- Front half of an eight-channel pipette's head; a back half meets it in the plane of the channels. 20,000 a year.
- Datum: the head's lower edge and centre. Outside: 92.4 mm wide, 25 mm deep, 78.6 mm high plus neck.
- Cylinders: eight at 9 mm pitch, each with a 7.4 mm neck in a groove 1.25 mm high, centred at 22.4, and a key 2 × 8.4 mm.
- Guide bush on the centre line: 5.2 mm diameter, with a 6.4 mm collar from 75.05 to 89.95. A return spring, 6.8 mm outside, stands round it on the head at 94.
- Piston bar, 73 × 10 mm, moves 18 mm down from 60.5. Its rod is round, so the bar needs keeping square.
- Swivel bearing: bore 14.0 mm at 77.5, narrowing to 13.66 at 94; it bears on the head at 77. A clip of 11.8 mm bore, at 99 to 100, pulls up with 70 N.
- An ejector plate, 1.6 mm thick and flush with the outside, slides 5 mm down over the middle. With it goes a bar under the head, which reaches up to 2, and with a cheek at each end, outside x = ±43.7, to 10.4.
- Tips push up with 32 N; ejection pulls down with 50 N. Wiped with ethanol.

Everything in the head lies in one plane, so a half shell lets it be laid in and closed. PP-GF30 gives stiffness and withstands ethanol; the wall is 1.3 mm.

A shelf 1.15 mm thick enters the cylinders' grooves and carries tip loads both ways. Its half-round seats leave 0.06 mm a side to hold the pitch, and keyways stop the cylinders turning.

Two ribs at x = ±27 stand 0.2 mm from the piston bar and keep it from turning about its rod.

Half the neck is moulded on. Two short seats, at 71 to 75 and 90 to 94, hold the bush and trap its collar. The neck tapers to suit the bearing, has a shoulder at 77 and a groove for the clip.

The middle is sunk 1.8 mm, which leaves 0.2 mm behind the plate, and its crown is lowered by the plate's 5 mm of travel. The sides stay flush with the plate.

Four screw bosses stand at x = ±39.7, outside the bar's path. Their spigots and four tapered pegs on the neck line up the halves.

CAD program (CadQuery, mm):

```python
"""Front cover."""

from math import radians, tan
import cadquery as cq

DRAFT = 0.6
SLOPE = tan(radians(DRAFT))
WALL, COVER_WALL = 1.6, 1.3
CHANNELS, PITCH = 8, 9
EJECT = 10
RELEASE = EJECT / 2
MODULE_Z = 76
MODULE_W, MODULE_H, MODULE_D, FOOT_D, CROWN_Z, EDGE_R = 92.4, 78.6, 25, 22, 56, 4.5
BAND_H, PANEL_TOP_X, PANEL_FOOT_X, PANEL_R, SEAM, SEAM_X = 10.7, 15.8, 19.2, 6, 0.3, 44.8
CHEEK_X = 43.7
FLOOR_Z = 2
SHELF_Z = 21.6
GLAND_Z = 24.6
CYLINDER_TOP = 30.8
KEY_W = 2
KEY_L = 8.4
BARREL_R = 3.7
GUIDE_X = 27
SCREWS = [(x, z) for x in (-39.7, 39.7) for z in (16, 68)]
WELL_Z = 94
WELL_R = 4.4
ADAPTER_Z = 77
NECK_R = 6.75
NECK_TOP = 102
NECK_FOOT_R = NECK_R + SLOPE * (WELL_Z - ADAPTER_Z)
BUSH_Z = 71
BUSH_R = 2.6
BUSH_SEAT = 4
DOWELS, DOWEL_R, BOSS_SPIGOT_R, DOWEL_H = [(x, z) for x in (-4.7, 4.7) for z in (BUSH_Z + 2, WELL_Z - 2)], 0.9, 1.9, 1.1
HANDLE_Z = 162
ADAPTER_H = 8
WAVE_H = 4
SHIM_T = 1
CLIP_T = 1
CLIP_R = 5.9
CLIP_Z = ADAPTER_H + WAVE_H + SHIM_T
RISE = HANDLE_Z - MODULE_Z


def turned(*points, arc=360):
    """Revolves (radius, z) corners about Z: all round, or from +X by way of the front."""
    return cq.Workplane("XZ").polyline(points).close().revolve(arc, (0, 0, 0), (0, -1, 0))


def tube(inner, outer, z0, z1):
    return turned((inner, z0), (outer, z0), (outer, z1), (inner, z1))


def rib(width, height, depth, origin):
    """A drafted rib that thickens toward the front."""
    growth = 2 * depth * SLOPE
    return (
        cq.Workplane("XZ", origin=origin)
        .rect(width, height)
        .workplane(offset=depth)
        .rect(width + growth, height + growth)
        .loft()
    )


def module_form(inset=0, half_w=None, floor=0, drop=0):
    """The front half of the module's outside, or of a layer inside it; drop lowers the crown."""
    half_w = half_w or MODULE_W / 2 - inset
    lean, y, top = (MODULE_D - FOOT_D) / 2 / CROWN_Z, inset - MODULE_D / 2, MODULE_H - inset - drop
    flank = lambda z: (y + lean * (CROWN_Z - z), z)
    profile = (
        cq.Workplane("YZ", origin=(-half_w - 1, 0, 0))
        .moveTo(0, top)
        .lineTo(0, floor)
        .lineTo(*flank(floor + SLOPE * FOOT_D / 2))
        .lineTo(*flank(CROWN_Z - drop))
        .bezier([flank(CROWN_Z - drop), flank(top - 9), (0.65 * y, top - 0.2), (0, top)])
        .close()
        .extrude(2 * (half_w + 1))
    )
    # The ends draw in by 1 degree toward the front
    back, front = half_w + tan(radians(1)), half_w - 14 * tan(radians(1))
    ends = (
        cq.Workplane("XY", origin=(0, 0, -1))
        .polyline([(-back, 1), (-front, -14), (front, -14), (back, 1)])
        .close()
        .extrude(MODULE_H + 2)
    )
    return (
        profile.intersect(ends)
        .faces("<X or >X")
        .edges()
        .filter(lambda e: e.Center().y < -1 and e.Center().z > floor + 1)
        .fillet(EDGE_R - inset)
    )


def wings(inset):
    """The two fields beside the ejector plate, where the cover stands flush with it."""
    foot = (PANEL_FOOT_X + inset, BAND_H + inset)
    field = (
        cq.Sketch()
        .polygon([foot, (50, BAND_H + inset), (50, 80), (PANEL_TOP_X + inset, 80), foot])
        .vertices(cq.selectors.NearestToPointSelector((0, 0, 0)))
        .fillet(PANEL_R - inset)
    )
    return cq.Workplane("XZ").placeSketch(field).extrude(14, taper=DRAFT).mirror("YZ", union=True)


def cover_form(inset):
    """Flush wings, and a sunk middle over which the ejector plate slides."""
    middle = module_form(WALL + 0.2 + inset, CHEEK_X - SEAM - inset, FLOOR_Z + inset, RELEASE)
    return middle.union(module_form(inset).intersect(wings(inset)))


def cover(boss_r):
    clip, low, high = RISE + CLIP_Z, BUSH_Z + BUSH_SEAT, WELL_Z - BUSH_SEAT
    # a fine line sets off each end
    seams = (
        cq.Workplane("XY")
        .pushPoints([(-SEAM_X - SEAM / 2, 0), (SEAM_X + SEAM / 2, 0)])
        .rect(SEAM, MODULE_D)
        .extrude(MODULE_H)
        .cut(module_form(SEAM))
    )
    # less the cylinders' shelf, the bar's guide ribs and the screw bosses
    room = (
        cover_form(COVER_WALL)
        .cut(rib(MODULE_W, 1.15, 14, (0, 0, SHELF_Z + 0.78)))
        .cut(cq.Workplane("XZ").pushPoints(SCREWS).circle(boss_r).extrude(14, taper=-DRAFT))
    )
    for x in (-GUIDE_X, GUIDE_X):
        room = room.cut(rib(1, MODULE_H, 9, (x, -5.2, CYLINDER_TOP + 5 + MODULE_H / 2)))

    neck = turned((0, CROWN_Z), (8, CROWN_Z), (8, ADAPTER_Z), (NECK_FOOT_R + 0.3, ADAPTER_Z), (NECK_FOOT_R, ADAPTER_Z + 0.5), (NECK_R, WELL_Z),
                  (NECK_R, NECK_TOP - 0.4), (NECK_R - 0.4, NECK_TOP), (0, NECK_TOP), arc=180)
    shell = cover_form(0).cut(seams).union(neck).cut(room)

    # Two seats that shut in the guide bush, the spring's well, the clip's groove, and keyed seats for the cylinders
    well = turned((0, CROWN_Z), (6, CROWN_Z), (6, BUSH_Z), (BUSH_R, BUSH_Z), (BUSH_R, low), (WELL_R, low), (WELL_R, high), (BUSH_R, high),
                  (BUSH_R, WELL_Z), (WELL_R, WELL_Z), (WELL_R, NECK_TOP), (0, NECK_TOP))
    groove = tube(CLIP_R, 8, clip - 0.2, clip + CLIP_T)
    barrels = cq.Workplane("XY").rarray(PITCH, 1, CHANNELS, 1).circle(BARREL_R + 0.06).extrude(GLAND_Z)
    keys = (
        cq.Workplane("XY", origin=(0, 0, SHELF_Z - 0.5))
        .rarray(PITCH, 1, CHANNELS, 1)
        .rect(KEY_W + 0.12, KEY_L + 0.3)
        .extrude(2.5)
    )
    return shell.cut(well).cut(groove).cut(barrels).cut(keys)


# Tapered pegs across the neck and spigots on the screw bosses, which line the covers up
pegs = cq.Workplane("XZ").pushPoints(DOWELS).circle(DOWEL_R).extrude(-DOWEL_H, taper=5)
spigots = cq.Workplane("XZ").pushPoints(SCREWS).circle(BOSS_SPIGOT_R).extrude(-DOWEL_H, taper=5)

# cored holes for ST2.2 screws
cores = (
    cq.Workplane("XZ", origin=(0, DOWEL_H, 0))
    .pushPoints(SCREWS)
    .circle(0.9)
    .extrude(9.9 + DOWEL_H, taper=DRAFT)
)

result = cover(2.4).union(pegs).union(spigots).cut(cores)
```
